- Turns the line of a robot arm through 90°, from the elbow joint's output into the forearm.
- Datum: the point where the two axes cross.
- Along +z, face at 46.7 mm: takes a spigot 65.96 mm in diameter and 9.2 long, held by eight radial M3 countersunk screws 4.5 behind the face. The neighbouring barrel is 75 across.
- Along +x, face at 49 mm: takes a spigot 55.96 in diameter and 8.7 long, held by six M2.5 screws 4 behind the face. The neighbouring tube end is 64 across.
- At both ports the plane of the two axes runs midway between two screws, as it does on the spigots.
- Behind each face a seal needs a round seat: 72 mm in diameter and 8.4 long on z, 61 and 7.5 long on x.
- Wires with their plugs must pass through.
- The joint drives it with 28 N m at peak.
- Coffee-bar splashes; 3,000 a year.

The hollow has to curve with the outside, and straight steel cores can't be drawn out of a curve. A sand core can be shaken out, and gravity die casting is gentle enough to use one. A356 suits that process. Milling the passage from solid would waste most of a large block, 3,000 times a year.

The body narrows smoothly from 75 to 64 mm, so it meets both neighbours flush. The wall is about 3.6 mm through the middle of the bend, and thins to about 2.9 mm in the inner corner.

Only the ports are machined: face, bore, seal seat and screw holes. The bores are 0.5 mm deeper than the spigots, so that the faces seat first. This leaves port walls of 3 mm and 2.5 mm. The smaller neck, 61 over 56 mm, has a section modulus of about 6,460 mm³; 28 N m bends it at 4.3 MPa before the screw holes are taken off. Powder coating comes last, with the machined faces masked.

The part in build123d (millimetres):

```python
"""Elbow bend."""

import math
from dataclasses import dataclass
from build123d import *

ELBOW_OFFSET = 93
WRIST_2_OFFSET = 85.35
SEAM_GAP = 0.3  # between a housing and the port that turns against it
BAND_T, SLIDE_RING_T = 1, 0.5
BEAD_H = 1.8
LEAD_IN = 0.4
BULKHEAD = 3
BEARING_W = 5
LOCK_T = 1.5
PRELOAD_H = 1
SEAL_W = 3
TUBE_BEARING_W = 3
TAB_BEND = 2
BUNDLE_D = 3.2
SHIELD_T = 2.5
SHIELD_PILOT = 1.5
SHIELD_FLOOR = 1
COLLAR_H = 1.5
STAR_T = 1.2
SHIM_T = 0.5
CIRCLIP_T = 1
CIRCLIP_LAND = 1.1
WAVE_H = 2.8
RING_H = 2.9
RING_HUB = 0.4
PLATE_POST = 11
PLATE_T = 2
BOARD_POST = 8
BOARD_T = 1.6
PITCH = {2: 0.4, 2.5: 0.45, 3: 0.5, 4: 0.7, 5: 0.8, 6: 1, 10: 0.5, 11: 1, 14: 0.5, 26: 0.5}  # from M10 on, fine threads
CLEAR = {2: 2.4, 2.5: 2.9, 3: 3.4, 4: 4.5, 6: 6.6}
SUNK_HEAD = {2.5: 4.7, 3: 5.5}  # ISO 14581
SUNK_BY = 0.2


@dataclass(frozen=True)
class Size:
    """One size of joint, in the joint's own frame and not the bend's: its origin is where the axis of the housing's port meets the joint's; +z is toward the housing's cap, +x toward that port."""

    name: str
    radius: float
    out: float  # to the housing's output end
    port: float  # to the port's face
    top: float  # to the cap's crown
    rim: float  # to the sloping rim, on the axis
    slope: float
    post_r: float
    band: float
    screw_at: float  # from the port's face to its screws, 1.5 diameters at least
    seam_r: float  # bore of the port
    seam_screws: tuple  # count, thread, length
    cap_post: float
    web: float  # from the output end to the ring gear
    flange_t: float
    gear: tuple  # frame size, outside, ring gear and pitch diameters, length, tooth width
    roller: float  # of the crossed roller bearing
    gear_screws: tuple  # count, thread, length, grip, circle, angle of the first
    output_screws: tuple  # count, circle
    sockets: tuple  # places of the board's sockets: x and the three y of the port's row, x and the two y of the bore's row
    motor: tuple  # outside diameter, stack, end winding, stator bore, rotor bore, slots, poles

    neck_r = property(lambda j: j.radius - BAND_T - SLIDE_RING_T)
    collar_r = property(lambda j: j.seam_r + 1)
    mouth_r = property(lambda j: max(j.gear[1] / 2, j.collar_r) + 0.4)
    spigot = property(lambda j: j.flange_t - j.web - SEAM_GAP)
    z_bead = property(lambda j: BEAD_H - j.band)
    stator_r = property(lambda j: j.motor[0] / 2)
    shield_r = property(lambda j: j.post_r + 3.5)
    board_r = property(lambda j: j.post_r + 3.8)
    board_flat = property(lambda j: j.radius - 11.5)
    lane_x = property(lambda j: j.radius - 6.5)
    tab_x = property(lambda j: j.lane_x - BUNDLE_D / 2 - PLATE_T - TAB_BEND)
    z_face = property(lambda j: -j.out - SEAM_GAP)
    z_ring = property(lambda j: -j.out + j.web)
    z_preload = property(lambda j: j.z_ring - BEARING_W - PRELOAD_H)
    z_seal = property(lambda j: j.z_preload - SEAL_W)
    z_end = property(lambda j: j.z_ring - j.flange_t)
    z_seat = property(lambda j: j.z_ring + j.gear[4])
    z_floor = property(lambda j: j.z_seat + BULKHEAD)
    z_stack = property(lambda j: j.z_floor + 1 + j.motor[2])
    z_sleeve = property(lambda j: j.z_stack + j.motor[1] + j.motor[2] + 1 + SHIELD_PILOT)
    z_shield = property(lambda j: j.z_sleeve + SHIELD_T)
    z_collar = property(lambda j: j.z_shield - SHIELD_FLOOR)
    z_lock = property(lambda j: j.z_collar - BEARING_W - LOCK_T)
    z_star = property(lambda j: j.z_collar + COLLAR_H)
    z_circlip = property(lambda j: j.z_star + STAR_T + WAVE_H + 2 * SHIM_T)
    z_encoder = property(lambda j: j.z_circlip + CIRCLIP_T + CIRCLIP_LAND)
    z_plate = property(lambda j: j.z_shield + PLATE_POST)
    z_deck = property(lambda j: j.z_plate + PLATE_T)
    z_board = property(lambda j: j.z_deck + BOARD_POST)
    z_boss = property(lambda j: j.z_board + BOARD_T + j.cap_post)
    z_output = property(lambda j: j.z_plate + TUBE_BEARING_W + RING_HUB)
    tube_l = property(lambda j: j.z_output + RING_H - j.z_end)


MEDIUM = Size("medium", radius=37.5, out=46, port=50, top=55, rim=30.5, slope=13.5, post_r=30.5, band=8.4, screw_at=4.5,
              seam_r=33, seam_screws=(8, 3, 8), cap_post=18, web=3.5, flange_t=13, gear=(17, 70, 54, 43.2, 23.5, 6), roller=3,
              gear_screws=(12, 2.5, 20, 14.5, 64, 15), output_screws=(8, 48.6), sockets=(20, (12, -1.6, -11.6), -18, (4.5, -7)), motor=(50, 10, 4, 35, 26, 18, 20))
SMALL = Size("small", radius=32, out=43, port=WRIST_2_OFFSET - 43 - SEAM_GAP, top=46, rim=29, slope=10.5, post_r=25, band=7.5, screw_at=4,
             seam_r=28, seam_screws=(6, 2.5, 6), cap_post=12, web=3.5, flange_t=12.5, gear=(11, 58, 41, 28, 19.5, 5), roller=3.5,
             gear_screws=(6, 2.5, 16, 10.5, 52, 30), output_screws=(6, 35), sockets=(15.5, (10, -1.2, -11.2), -16, (4.7, -6.5)), motor=(43, 8, 3.5, 28, 17, 12, 14))
BEND_UP, BEND_OUT, BEND_WALL = ELBOW_OFFSET + MEDIUM.z_face, 49, 3.6
DOWN = (Align.CENTER, Align.CENTER, Align.MAX)
CUT = Mode.SUBTRACT


def polar(r, angle):
    return r * math.cos(math.radians(angle)), r * math.sin(math.radians(angle))


def section(points):
    """Half a section about z, from corners (r, z) or (r, z, radius)."""
    with BuildSketch(Plane.XZ) as sketch:
        Polygon(*[p[:2] for p in points], align=None)
        for r, z, radius in (p for p in points if len(p) == 3):
            fillet(sketch.vertices().sort_by_distance((r, z, 0))[0], radius)
    return sketch.sketch


def turned(points):
    with BuildPart() as part:
        revolve(section(points), Axis.Z)
    return part.part


@dataclass(frozen=True)
class Holes:
    """Like holes, each along the -z of its place. With thread, d is the tap's size, and thread its depth."""

    places: list
    d: float
    depth: float
    thread: float = 0
    sink: float = 0


def drill(*patterns):
    for holes in patterns:
        with Locations(*holes.places):
            Cylinder((holes.d - (PITCH[holes.d] if holes.thread else 0)) / 2, holes.depth, align=DOWN, mode=CUT)
            if holes.thread:
                Cylinder(holes.d / 2, holes.thread, align=DOWN, mode=CUT)
            if holes.sink:
                with Locations((0, 0, 1)):
                    Cone(0, holes.sink / 2 + 1, holes.sink / 2 + 1, align=DOWN, mode=CUT)


def radial(r, angle, z):
    return Rot(0, 0, angle) * Pos(r, 0, z) * Rot(0, 90, 0)


def seam_places(j, seam, r):
    """The radial screws of a seam. A seam's frame lies on the port's face, with +z out of the port."""
    count = j.seam_screws[0]
    return [seam * radial(r, (k + 0.5) * 360 / count, -j.screw_at) for k in range(count)]


def port_holes(j, seam):
    d = j.seam_screws[1]
    return Holes(seam_places(j, seam, j.neck_r), CLEAR[d], 5, sink=SUNK_HEAD[d] + 2 * SUNK_BY)


def port_frame(x):
    return radial(x, 0, 0)


def port_bore(j):
    return [(j.seam_r + LEAD_IN, 0), (j.seam_r, -LEAD_IN), (j.seam_r, -j.spigot - 0.5)]


def machine_port(j, seam):
    """Face, bore and band seat of a cast port."""
    outside = [(0, 3), (j.radius + 1, 3), (j.radius + 1, -j.band), (j.neck_r, -j.band), (j.neck_r, 0)]
    add(seam * turned([*outside, *port_bore(j), (0, -j.spigot - 0.5)]), mode=CUT)
    drill(port_holes(j, seam))


BEND_SEAMS = ((MEDIUM, Pos(0, 0, BEND_UP)), (SMALL, port_frame(BEND_OUT)))


def bend_body(radii, beyond):
    """A quarter bend through circles of these radii, with a straight neck at each end that runs past the port's face."""
    x, z, last = BEND_OUT - SMALL.band - 0.5, BEND_UP - MEDIUM.band - 0.5, len(radii) - 1
    with BuildPart() as body:
        for k, r in enumerate(radii):
            cos, sin = polar(1, 90 * k / last)
            with BuildSketch(Plane((x - x * cos, 0, z - z * sin), x_dir=(0, 1, 0), z_dir=(sin, 0, -cos))):
                Circle(r)
        loft()
        ends = body.faces().filter_by(GeomType.PLANE).sort_by(Axis.X)
        for end, (j, _) in zip(ends, BEND_SEAMS):
            extrude(end, amount=j.band + 0.5 + beyond)
    return body.part


BEND_RADII = [MEDIUM.radius + (SMALL.radius - MEDIUM.radius) * (1 - math.cos(math.pi * k / 8)) / 2 for k in range(9)]
BEND_CORE_RADII = [MEDIUM.seam_r - 1, BEND_RADII[1] - 4.3, *[r - BEND_WALL for r in BEND_RADII[2:-2]], BEND_RADII[-2] - 4.1, SMALL.seam_r - 1]

with BuildPart() as bend:
    add(bend_body(BEND_RADII, 1))
    add(bend_body(BEND_CORE_RADII, 2), mode=CUT)
    for j, seam in BEND_SEAMS:
        machine_port(j, seam)

result = bend.part
```
